One jaw of an underwater claw is made of two parallel anodised aluminium plates, each 4 mm thick, and a 4 mm link that drives the jaw swings between them with 0.2 mm to spare on each side. Something must hold the plates at that distance at two M4 screws of stainless steel 316, which lie 20 mm ahead of the jaw's pivot, and 32 mm ahead and 22 mm outward. The plates' edge comes as near as 6.2 mm to the screws' centres. The screws are tightened to 1.5 N m, and the claw works in sea water. With two in each claw, 24 are needed a year.

The link and its play set the length: 4 + 2 × 0.2 = 4.4 mm. What remains to choose is the ring round the screw.

An outside of 8 mm stays 2 mm inside the nearest plate edge, so nothing stands out to catch a line. The 4.2 mm bore lets the M4 screw pass freely.

At 1.5 N m the screw pulls with about 1.5 / (0.2 × 0.004) = 1,900 N. The outer edges have 0.3 mm chamfers, so the end faces are 29 mm² and see about 64 MPa. Aluminium 6061-T6 stands that. A plastic ring would creep under it and let the screw go slack.

The same metal as the plates also avoids a galvanic pair with them in sea water, and it is anodised as they are. The stainless screw through the ring still makes such a pair, and the anodising holds it back only where it is whole. So the claw is rinsed in fresh water after use, and a pitted ring is replaced. The ring is turned, drilled and parted off from bar.

The part in CadQuery (millimetres):

```python
"""Short jaw spacer."""

import cadquery as cq

INNER_JAW_N = 2.2

outer = 8
bore = 4.2
length = 2 * INNER_JAW_N
edge = 0.3

result = (
    cq.Workplane("XY")
    .circle(outer / 2)
    .extrude(length)
    .faces("<Z or >Z")
    .edges()
    .chamfer(edge)
    .cut(cq.Workplane("XY").circle(bore / 2).extrude(length))
)
```
